- What it does: carries a rubber buffer under a steadying post. A raised gripper is pulled up against these buffers so that it can't swing.
- Buffer: 40 across, hanging down, with an M8 stud 23 long that points up.
- Above it, square steel tube 40 × 40, wall 3, in one of two ways: the open end of an upright tube, or the underside of a level one with an 11 mm hole on the buffer's axis.
- The buffer must sit on the tube's axis and be replaceable from below.
- Load: 1,260 N upward when the gripper is empty, at worst all on one buffer.
- The post is powder coated once joined.
- 100 needed a year.

A 3 mm tube wall gives an M8 stud too little thread, and an open tube end gives none. So a plate goes between tube and buffer: 8 mm thick, with one tapped M8 hole in the middle. The stud screws in from below, and its last 15 mm stand in the tube.

The plate is 48 × 48. That leaves a 4 mm ledge round the tube for a fillet weld and backs the whole 40 mm buffer.

The open tube is the harder case: 1,260 N over its 34 mm bore bends the plate by 1,260 × 34 / 4 = 10.7 N m. With the hole taken out that is about 25 MPa.

S235 is cut by laser with corners of radius 4, then tapped in a jig. The thread is masked during coating.

The model, in build123d:

```python
"""Leg foot."""

from build123d import *

TUBE_40 = (40, 40, 3, 5)
PLATE_T = 8


def rectangle(a, b, r=4, x=0, y=0):
    with BuildSketch() as sketch:
        with Locations((x, y)):
            RectangleRounded(a, b, r)
    return sketch.sketch


def plate(sketch, thickness, *holes):
    """A flat piece about z = 0; holes are (diameter, centres)."""
    with BuildPart() as piece:
        extrude(sketch, amount=thickness / 2, both=True)
        for d, centres in holes:
            with Locations(*centres):
                Hole(d / 2)
    return piece.part


result = plate(rectangle(TUBE_40[0] + 8, TUBE_40[1] + 8), PLATE_T, (8, [(0, 0)]))
```
